This is the upper half of a small folding drone's body, with the power button in it. From an origin on the ground under the craft (y to the tail, z up), it meets the lower shell at z 44.4 round the nose and 24.4 at the tail. Clamping faces with 1.9 mm holes from below lie at (±22, -49, 43.4), (±16.2, -10.7, 31.5) and (±25.5, 44.5, 24.25); 1.7 mm thread-forming screws stand 4.8 mm out of them. Front hinge posts, 4.3 mm thick at z 37.1 and 4.1 mm at the tip, end at (±22.5, -19.5, 47.25); the arm roots round them bear upward at z 44.25, and the rear ones at z 24.25. Each of the four roots pushes up with 11 N, and 16 N while folding. A switch knob at (0, 4.7, 43.3) travels 0.25 mm. Folded front arms pass over the tail's sides at z 34.5. A nose strip, 44.7 mm long and 3.8 mm high, lies across the seam at the nose, with its middle at z 44.4. Behind it a lamp board stands on edge from y -61.3 to -60.5; its top, at z 48.2, must be kept down. A battery pack 34 mm wide slides out through the tail, with its top at z 30.15. The nose leans forward by 0.18 mm per mm of height. The need is 100,000 a year, for dry use.

A shell with this many bosses and a visible skin is an injection moulding; I choose ABS with a 1.15 mm wall. The forward-leaning nose can't leave a straight-pull mould, so it gets a slide. The screws come from below into bosses with pilot holes, and none shows on top. At the front hinges, 6.4 mm bosses take the roots' upward push and have sockets for the post tips, which then are held at both ends. The rear bosses are tied to the front wall of the hinge housing.

The button is part of the skin: an 8.2 mm disc freed by a 0.6 mm slit, on a neck 5.2 mm wide. A 2.2 mm plunger under it stops 0.3 mm above the knob, so the switch isn't preloaded. Bending the neck through 0.55 mm takes about 3.5 N by beam theory, to be tested. The tail housings end at z 33.2, 1.3 mm under the folded arms.

CAD program (build123d, mm):

```python
"""Top cover."""

import math
from functools import cache
from build123d import *

WALL = 1.15
DRAFT, PIN_DRAFT, SHUT_OFF = 0.8, 0.55, 3
PLAY, LEAD_IN = 0.2, 0.35
CORNER_R, RIB_END = 0.6, 0.45  # radii between two walls, and on a rib's free end
FOOT_R = 0.35
PILOT = 1.35
BOSS = 3.6
PILOT_DEPTH = 5.6
BELLY = 12.5
SEAM = 44.4  # shell seam round the nose
FORK = 24.4  # shell seam at the tail
HINGE_STEP = SEAM - FORK
LEDGE = 37.1  # rim of the lower shell's front ledges, over which the arm roots swing
FRONT, TAIL = -39.5, 65.5
NOSE_LEAN = 0.18  # the nose overhangs by this much a millimetre of height
NOSE_PLAN = [(0, -69.8, 50), (24.9, -64.2, 8), (28.1, -39, 120), (28.1, -15, 3), (17.5, -5, 1.5)]
TRUNK_PLAN = [(19.7, FRONT, 3), (21, 35, 400), (21, 63.5, 4)]
JAW_PLAN = [(18, 30, 0), (24.6, 40, 7), (34.6, 42.3, 4.2), (33.5, 60, 4.5), (21, TAIL, 12)]
HUMP_PLAN = [(0, -67.6, 44), (19.8, -63.2, 10), (21.2, -40, 120), (19.4, -10, 250), (19.4, 30, 0)]
HUMP_LEVEL, HUMP_SLOPE = 50, 52  # the raised centre has that plan at this height, and flanks of this angle
CROWN = dict(y=0, z=54, across=95, along=1500)  # summit and radii of the raised centre
DOME = dict(y=0, z=54.6, across=73, along=390)  # and of the swelling round the button, which rises from it in a curved crease
TAIL_DROOP = 240  # its radius behind the summit
DECK = dict(y=-39, z=51.4, across=220, along=650)  # and of the deck round it
JAW_EAVE, JAW_TOP = 28.8, 33.2
SEAM_LINE = [(-90, SEAM), (-6.9, SEAM), (-6.4, LEDGE), (5, LEDGE), (25, FORK), (90, FORK)]  # along the waist
STRIP_LENGTH = 44.8
STRIP_HEIGHT = 3.9
BUTTON_Y, BUTTON_D, BUTTON_SLIT, BUTTON_ROOT = 6.2, 8.2, 0.6, 14.5
NOSE_SCREW, NOSE_JOINT = (22, -49), SEAM - 1  # and the height at which its two bosses meet
FRONT_HINGE, REAR_HINGE = (22.5, -19.5), (25.5, 44.5)
ROOT_Z = LEDGE + PLAY
ROOT_HEIGHT = 6.9
POST = 4.3
SPIGOT = 3
HUB = 6.4
ROOT_CEILING = ROOT_HEIGHT + 0.05  # the cover's boss, against which the detent spring lifts the root
PACK_WIDTH = 34
PACK_HEIGHT = 16.4
PACK_Z = BELLY + WALL + 0.1
BAY_HALF = PACK_WIDTH / 2 + 0.25
TRAY_Z = PACK_Z + PACK_HEIGHT + PLAY
BULKHEAD = -10.7
WAIST_SCREW = (16.2, BULKHEAD)
BOARD_Z = 38.2
BOARD_THICK = 0.8
SWITCH_Y = 4.7
SWITCH_HEIGHT = 4.3
SWITCH_GAP = 0.3
PLUNGER = 2.2
LAMP_Y, LAMP_Z, LAMP_SIZE = -60.5, 41.2, (30, 7, 0.8)
CUT = Mode.SUBTRACT


def tan(degrees):
    return math.tan(math.radians(degrees))


def both(half):
    """A whole plan from its +x half."""
    return [*half, *((-x, *rest) for x, *rest in reversed(half) if x)]


def rectangle(x0, x1, y0, y1, r=0):
    return [(x0, y0, r), (x1, y0, r), (x1, y1, r), (x0, y1, r)]


def outline(corners, inset=0):
    """The face inside corners (x, y, radius), listed anticlockwise, with its edges moved in by inset."""
    spots = [Vector(c[0], c[1]) for c in corners]
    ends = []
    for k, corner in enumerate(corners):
        a, b = (spots[k] - spots[k - 1]).normalized(), (spots[(k + 1) % len(spots)] - spots[k]).normalized()
        turn = math.atan2(a.cross(b).Z, a.dot(b))
        inward = Vector(0, 0, 1).cross(a + b).normalized()
        spot = spots[k] + inward * (inset / math.cos(turn / 2))
        if len(corner) > 2 and corner[2]:
            r = max(corner[2] - inset * math.copysign(1, turn), 0.2)
            run = r * abs(math.tan(turn / 2))
            ends.append((spot - a * run, spot + inward * math.copysign(r / math.cos(turn / 2) - r, turn), spot + b * run))
        else:
            ends.append((spot,))
    edges = []
    for here, after in zip(ends, ends[1:] + ends[:1]):
        if len(here) == 3:
            edges.append(Edge.make_three_point_arc(*here))
        if (after[0] - here[-1]).length > 1e-5:
            edges.append(Edge.make_line(here[-1], after[0]))
    return Face(Wire(edges))


def slab(corners, z0, z1, inset=0, draft=DRAFT):
    """That outline at z0, drawn out to z1 (up or down), narrowing by the draft."""
    prism = Solid.extrude(Pos(0, 0, z0) * outline(corners, inset), (0, 0, z1 - z0))
    if not draft:
        return prism
    flanks = [f for f in prism.faces() if abs(f.normal_at().Z) < 0.5]
    return prism.draft(flanks, Plane((0, 0, z0), z_dir=(0, 0, z1 - z0)), draft)


def across(corners, inset=0, x0=-60, x1=60):
    """A side view (y, z, radius), drawn out along x."""
    return Solid.extrude(Plane.YZ.offset(x0) * outline(corners, inset), (x1 - x0, 0, 0))


def box(x0, x1, y0, y1, z0, z1):
    return Solid.make_box(abs(x1 - x0), abs(y1 - y0), abs(z1 - z0), Plane((min(x0, x1), min(y0, y1), min(z0, z1))))


def peg(at, d, z0, z1, draft=DRAFT):
    """A round post or hole, d across at z0 and narrowing toward z1."""
    base, height = Plane((at[0], at[1], z0), z_dir=(0, 0, z1 - z0)), abs(z1 - z0)
    return Solid.make_cone(d / 2, d / 2 - height * tan(draft), height, base) if draft else Solid.make_cylinder(d / 2, height, base)


def pilot(at, z0, z1, d=PILOT):
    """A hole that a core pin leaves, from its mouth at z0."""
    return peg(at, d + abs(z1 - z0) * tan(PIN_DRAFT), z0, z1, PIN_DRAFT)


def mouth(at, d, z, inward, size=LEAD_IN):
    """The lead-in of a hole that opens at z and runs up (1) or down (-1) from there."""
    return peg(at, d + 2 * size, z, z + inward * (size + 0.2), 45)


def rib(a, b, z0, z1, thick=1.1, r=0):
    """A drafted rib from a to b in plan, rooted at z0, and this thick at its free edge z1; r rounds its ends."""
    along = (Vector(*b) - Vector(*a)).normalized()
    side = Vector(-along.Y, along.X) * (thick / 2)
    corners = [Vector(*a) - side, Vector(*b) - side, Vector(*b) + side, Vector(*a) + side]
    return slab([(c.X, c.Y, r) for c in corners], z1, z0, draft=-0.6)


def pair(shape):
    return [shape, shape.mirror(Plane.YZ)]


def creases(solid, where):
    """The sharp edges that pass the test, each with the step from one face's normal to the other's."""
    beside = {edge: [] for edge in solid.edges() if not edge.wrapped.IsNull() and edge.length > 1e-6 and where(edge)}
    for face in solid.faces():
        for edge in face.edges():
            if edge in beside:
                beside[edge].append(face.normal_at(edge @ 0.5))
    return {edge: normals[0] - normals[1] for edge, normals in beside.items() if len(normals) == 2 and normals[0].dot(normals[1]) < 0.999}


def rounded(solid, radius, where):
    """Rounds the creases that pass the test."""
    return solid.solid().fillet(radius, list(creases(solid, where)))


def inside_corners(solid, where):
    """The hollow creases that pass the test."""
    return [edge for edge, step in creases(solid, where).items() if solid.is_inside(edge @ 0.5 + step.normalized() * 0.03)]


def add_blended(builder, features, within=None, radius=FOOT_R, where=lambda edge: True):
    """Adds ribs and bosses, trimmed to a body, and rounds the corners in which they meet the rest, as far as these pass the test."""
    trimmed = [feature & within if within else feature for feature in features]
    add(trimmed)
    on_one = lambda edge: any(whole.is_inside(edge @ 0.5, 1e-3) and kept.is_inside(edge @ 0.5, 1e-3) for whole, kept in zip(features, trimmed))
    fillet(inside_corners(builder.part, lambda edge: on_one(edge) and where(edge)), radius)


def lowest(edge):
    return min((edge @ t).Z for t in (0, 0.5, 1))


def highest(edge):
    return max((edge @ t).Z for t in (0, 0.5, 1))


def vault(y, z, across, along, drop=0):
    """All that lies under a doubly curved roof with its summit at y, z."""
    top, half, reach = z - drop, 45, math.degrees(90 / along)
    eave = top - half**2 / (2 * across)
    arc = Edge.make_bezier((-half, y, eave), (0, y, 2 * top - eave), (half, y, eave))
    section = Face(Wire([arc, *Wire.make_polygon([(half, y, eave), (half, y, 0), (-half, y, 0), (-half, y, eave)], close=False).edges()]))
    axis = Axis((0, y, top - along), (1, 0, 0))
    return Solid.revolve(section.rotate(axis, -reach), 2 * reach, axis)


def nose_plan(z, wall=0):
    """The nose's outline at a height: its front leans forward, its sides have draft from the seam. Its corners stay round inside a wall."""
    lean, side = NOSE_LEAN * (z - SEAM), abs(z - SEAM) * tan(DRAFT)
    return both([(x - side * bool(x), y - lean if y < -50 else y - side * (y > -20), max(r, wall + 0.85)) for x, y, r in NOSE_PLAN])


def nose(z0, z1, inset=0):
    return Solid.make_loft([Pos(0, 0, z) * outline(nose_plan(z, inset), inset).outer_wire() for z in (z0, z1)], ruled=True)


def raised_centre(wall):
    """The long hump of the top cover: sloping flanks under a crown, drooping toward the tail."""
    foot = (20 - HUMP_LEVEL) * tan(HUMP_SLOPE) + wall / math.cos(math.radians(HUMP_SLOPE))
    ahead = (slab(both(HUMP_PLAN), 20, 55, foot, HUMP_SLOPE) & (vault(**CROWN, drop=wall) + vault(**DOME, drop=wall))) & box(-30, 30, -74, DOME["y"], 22, 60)
    if not wall:
        ahead = rounded(ahead, 3, lambda e: lowest(e) > 50 and (e @ 0.5).Y < DOME["y"] - 0.1 and (abs((e @ 0.5).X) > 14 or (e @ 0.5).Y < -50))
    axis = Axis((0, DOME["y"], DOME["z"] - TAIL_DROOP), (-1, 0, 0))
    return ahead + Solid.revolve(ahead.faces().sort_by(Axis.Y)[-1], 19, axis)


@cache
def cover_body(wall):
    """The top cover as one solid, or the room that lies this far inside it. The room runs on below the seam."""
    past, hump = 1 if wall else 0, raised_centre(wall)
    deck = (slab(nose_plan(SEAM, wall), SEAM - past, 54, wall) if wall else nose(SEAM, 54)) & vault(**DECK, drop=wall)
    spine = hump & (slab(both(TRUNK_PLAN), FORK - past, 58, wall) & box(-30, 30, -18, 70, 0, 60))
    brow = hump & (slab(nose_plan(SEAM), SEAM + 2, 58, wall + 0.7) & box(-30, 30, -70, -18, 0, 60))
    jaws = slab(both(JAW_PLAN), FORK - past, JAW_TOP - wall, wall)
    jaws &= slab(both(JAW_PLAN), FORK - 2, JAW_TOP + 0.2, (FORK - 2 - JAW_EAVE) * tan(30) + wall * 1.2, 30)
    jaws = rounded(jaws, CORNER_R if wall else 2, lambda e: lowest(e) > JAW_EAVE - 1 and abs((e @ 0.5).Z - (e @ 0).Z) < 0.5 and abs((e @ 0.5).X) > 19)
    deck = rounded(deck, CORNER_R if wall else 1.1, lambda e: lowest(e) > SEAM + 2)
    spine = rounded(spine, CORNER_R if wall else 1.1, lambda e: lowest(e) > 35 and (e @ 0.5).Y > -17.9)
    return (deck + brow) + (spine + jaws)


def under_seam():
    return across([(-90, -30), (90, -30), *reversed(SEAM_LINE)], x0=-70, x1=70)


def strip_window(play=0):
    half, r = STRIP_LENGTH / 2, STRIP_HEIGHT / 2
    face = Plane.XZ.offset(56) * outline(rectangle(-half, half, SEAM - r, SEAM + r, r), play)
    return Solid.extrude(face, (0, -16, 0))


def battery_door():
    """The mouth of the battery bay, through both shells; its sides lean for the moulds' shut-off."""
    widest = BAY_HALF + (FORK - BELLY - WALL) * tan(SHUT_OFF)
    half = [(BAY_HALF, BELLY + WALL), (widest, FORK), (widest - (TRAY_Z - FORK) * tan(SHUT_OFF), TRAY_Z)]
    return Solid.extrude(Plane.XZ.offset(-58) * outline(both(half)), (0, 14, 0))


def button_slit():
    r, neck = BUTTON_D / 2, 2.6
    shapes = []
    for grow in (BUTTON_SLIT, 0):
        shapes.append(peg((0, BUTTON_Y), 2 * (r + grow), 50, 57, 0) + box(-neck - grow, neck + grow, BUTTON_Y, BUTTON_ROOT + (not grow), 50, 57))
    return shapes[0] - shapes[1]


inside = cover_body(WALL / 2)
with BuildPart() as cover:
    add(cover_body(0))
    add(cover_body(WALL), mode=CUT)
    add(under_seam(), mode=CUT)
    fillet(inside_corners(cover.part, lambda e: highest(e) < JAW_TOP + 0.1 and not inside.is_inside(e @ 0.5) and lowest(e) > JAW_TOP - 0.1), CORNER_R)  # where the jaws grow from the spine
    # bosses for the hinges and the screws, and the lamp board's keepers
    ceiling = ROOT_Z + ROOT_CEILING
    bosses = [(REAR_HINGE, ceiling - HINGE_STEP, HUB - PLAY), (NOSE_SCREW, NOSE_JOINT, BOSS), (WAIST_SCREW, TRAY_Z + WALL, BOSS)]
    hub = (HUB - PLAY) / 2  # the rear hinge's boss is tied to the jaw's front wall
    features = [Pos(*REAR_HINGE) * Rot(0, 0, 25) * slab(rectangle(-hub, hub, -3 * hub, hub, hub), FORK, 35, draft=-0.6)]
    features += [peg(at, d, z, 56, -0.6) for at, z, d in bosses[1:]] + [peg(FRONT_HINGE, HUB, ceiling, 56, -DRAFT)]
    features += [rib((6, LAMP_Y - 1), (6, LAMP_Y + 2), 56, LAMP_Z + LAMP_SIZE[1] + 0.1, r=RIB_END)]
    add_blended(cover, [shape for feature in features for shape in pair(feature)], inside)
    add(pair(peg(REAR_HINGE, 2 * hub - PLAY, FORK, bosses[0][1], 0)))
    for at, z, d in bosses:
        add(pair(pilot(at, z, z + PILOT_DEPTH)), mode=CUT)
    add(pair(peg(FRONT_HINGE, POST, ceiling, ceiling + SPIGOT + 1, PIN_DRAFT) + mouth(FRONT_HINGE, POST, ceiling, 1)), mode=CUT)  # sockets for the front posts
    # the button's plunger stands clear of the switch until it is pressed
    add(peg((0, SWITCH_Y), PLUNGER, BOARD_Z + BOARD_THICK + SWITCH_HEIGHT + SWITCH_GAP, DOME["z"] - WALL / 2, -0.6))
    add([strip_window(), battery_door(), button_slit()], mode=CUT)

result = cover.part
```
